The plinth of a 500 mm wide indoor control cabinet needs a front cover that lets cooling air in and swings up 65° to reach cables and floor anchors, 600 a year. From the centre line (x), the front frame's face (y, forward) and the ground (z), two hinges turn about y = 3.65, z = 156 and offer four M3 studs that point down at z = 132, y = 12.5, x = ±170 and ±220; shut, the cover rests against the frame's side posts, from x = ±208 outward, and its face is to be flush with the door at y = 20. A prop's lug is fixed inside it at x = -166 to -206, z = 30 to 80; air needs 4,000 mm² that no 12 mm finger can enter, and the cover should fall shut by its own weight and lift with one hand.

One hand lifts this cover, so it should be light, yet a 500 mm panel must not flap. I make it a tray of 1.2 mm DC01, 500 x 130 mm, with four 20 mm flanges. They stiffen it, bring its face level with the door and close on the posts. It weighs about 0.09 m² x 9.4 kg/m² = 0.85 kg.

Air enters through 60 vents in two rows of 30. Each is a bridge 30 mm long and 5 mm wide, pressed 3 mm outward and slit along both sides. The slits open only 1.8 mm, far too little for a finger, but together they pass about 60 x 2 x 46 = 5,500 mm². At 11 mm pitch the rows end 162 mm from the middle, so the prop's lug finds plain sheet beside them.

A turret press forms every vent with one small tool. Four 5.5 mm holes in the top flange take the hinge studs. It is powder coated.

The part in FreeCAD (millimetres):

```python
"""Flap. Origin: the middle of its face, at the brief's y = 20, z = 67; here y points up and z forward.
Each vent is a bridge, slit along both sides."""

import FreeCAD as App
import Part
from FreeCAD import Vector

WIDTH = 500
CORNER_GAP = 0.2
FLAP_LOW = 2
FLAP_HIGH = 132
FLAP_D = 20
FLAP_T = 1.2
FLAP_H = FLAP_HIGH - FLAP_LOW
VENTS, VENT_PITCH, VENT_ROW_PITCH, VENT_L, VENT_W, VENT_H = 30, 11, 46, 30, 5, 3
LEAF_X = 195
LEAF_SCREW_PITCH, LEAF_SCREW_Z, LEAF_STUD_Y = 50, 144, -12.5
RAIL_NUT_X, STILE_NUT_X = LEAF_X - LEAF_SCREW_PITCH / 2, LEAF_X + LEAF_SCREW_PITCH / 2
LEAF_SCREWS = [(s * x, LEAF_SCREW_Z) for x in (RAIL_NUT_X, STILE_NUT_X) for s in (-1, 1)]
STUD_HOLE = {3: 5.5, 6: 8.5, 8: 11}  # clears the flange of a stud that is welded out of place


def grid(x, y, pitch_x, pitch_y, across=2, up=2):
    """The points of a hole pattern about (x, y)."""
    return [(x + (i - (across - 1) / 2) * pitch_x, y + (j - (up - 1) / 2) * pitch_y) for i in range(across) for j in range(up)]


def pair(x, y, pitch):
    return grid(x, y, pitch, 0, up=1)


def rounded(across, along, low, high, radius):
    """A block from z = low to z = high whose two top edges along y are rounded."""
    block = Part.makeBox(across, along, high - low, Vector(-across / 2, -along / 2, low))
    edges = [e for e in block.Edges if abs(e.CenterOfMass.z - high) < 0.01 and abs(e.CenterOfMass.x) > 0.01]
    return block.makeFillet(radius, edges)


def tray(w, h, depth, t):
    """A sheet with its outer face on z = 0 and four flanges toward -z, which meet corner to corner over a relief."""
    parts = []
    for across, along, angle in ((w, h, 0), (h, w, 90)):
        length = along - 4 * t
        sheet = rounded(across, length, -depth, 0, 2 * t).cut(rounded(across - 2 * t, length, -depth, -t, t))
        reach = along / 2 - t - CORNER_GAP
        flanges = [Part.makeBox(t, 2 * reach, depth - 2 * t, Vector(x, -reach, z)) for x, z in pair(-t / 2, -depth, across - t)]
        parts += [s.rotated(Vector(0, 0, 0), Vector(0, 0, 1), angle) for s in [sheet, *flanges]]
    return parts[0].multiFuse(parts[1:]).removeSplitter()


def ramp(length, height):
    """A trapezium with sides at 45 degrees that stands on z = 0, in the YZ plane."""
    points = [(-length / 2, 0), (length / 2, 0), (length / 2 - height, height), (height - length / 2, height)]
    return Part.Face(Part.makePolygon([Vector(0, y, z) for y, z in points + points[:1]]))


bridge = ramp(VENT_L, VENT_H).extrude(Vector(VENT_W, 0, 0)).translated(Vector(-VENT_W / 2, 0, 0))
bridges = [bridge.translated(Vector(x, y, 0)) for x, y in grid(0, 0, VENT_PITCH, VENT_ROW_PITCH, VENTS, 2)]

flap = tray(WIDTH, FLAP_H, FLAP_D, FLAP_T)
flap = flap.multiFuse(bridges).removeSplitter()
flap = flap.cut([b.translated(Vector(0, 0, -FLAP_T)) for b in bridges])

# for the hinges' studs
holes = [
    Part.makeCylinder(STUD_HOLE[3] / 2, FLAP_T, Vector(x, FLAP_H / 2, -FLAP_D - LEAF_STUD_Y), Vector(0, -1, 0))
    for x, _ in LEAF_SCREWS
]
flap = flap.cut(holes).removeSplitter()

result = flap
Part.show(result)
```
